A rubber seal lies in the top of each PVDF cylinder of a twelve-channel pipette, and this part keeps it squeezed and guides the piston into it. From the cylinder's top face, which is 6.6 mm across, the recess is 4.6 mm in diameter and the seal must be held flat at 1.6 mm depth; a housing shelf lies from 1 to 3 mm above the face, and its two halves close round the part with a 3.72 mm hole. A 1.6 mm piston with a 1.1 mm tip enters from above at assembly and then slides without touching; each tip pushed on presses the cylinder up against the shelf with 9 N, water and ethanol vapour are present at 4 to 40 °C, and the yearly need is 96,000.

Before the housing is closed, only this part resists the squeezed seal. Its plug is therefore 4.65 mm across, a press of 0.05 mm in the recess, with a tapered end to start it. The plug is 1.6 mm long and its flange stops on the cylinder, so the seal's squeeze doesn't depend on how hard the part is pushed in.

The 1 mm flange fills the space below the shelf and passes on the tip load with 9 / (π × (2.9² − 1.9²)) = 0.6 MPa. A neck of 3.8 mm is nipped by the housing halves. It is 1.8 mm long and ends inside the 2 mm shelf.

The bore opens to 2.4 mm at the top and so catches a piston tip up to (2.4 − 1.1) / 2 = 0.65 mm off centre. At the seal it is 1.8 mm, which leaves 0.1 mm round the piston.

PVDF stands the vapours and expands with the cylinder, so the press fit holds from 4 to 40 °C. The part is injection moulded, with the core forming neck and bore.

CAD program (CadQuery, mm):

```python
"""Seal retainer. Pressed into the cylinder up to its flange, which is its origin; its bore leads the piston into the seal."""

import cadquery as cq

GRIP = 0.05
PISTON_D = 1.6
FLANGE_D = 6.6
CYLINDER_L = 35
GLAND_D = 4.6
GLAND_Z = 31.8
GLAND_H = 1.6
RETAINER_T, RETAINER_NECK_D, RETAINER_NECK_L = 1, 3.8, 1.8

plug, flange, neck, bore = (GLAND_D + GRIP) / 2, FLANGE_D / 2, RETAINER_NECK_D / 2, PISTON_D / 2 + 0.1
low, top = GLAND_Z + GLAND_H - CYLINDER_L, RETAINER_T + RETAINER_NECK_L

# Outline of (radius, z), revolved about Z
result = (
    cq.Workplane("XZ")
    .polyline([
        (bore, low), (plug - 0.15, low), (plug, low + 0.2), (plug, 0), (flange, 0), (flange, RETAINER_T - 0.2), (flange - 0.4, RETAINER_T), (neck, RETAINER_T),
        (neck, top), (bore + 0.3, top), (bore + 0.05, top - 0.5),
    ])
    .close()
    .revolve(360, (0, 0, 0), (0, 1, 0))
)
```
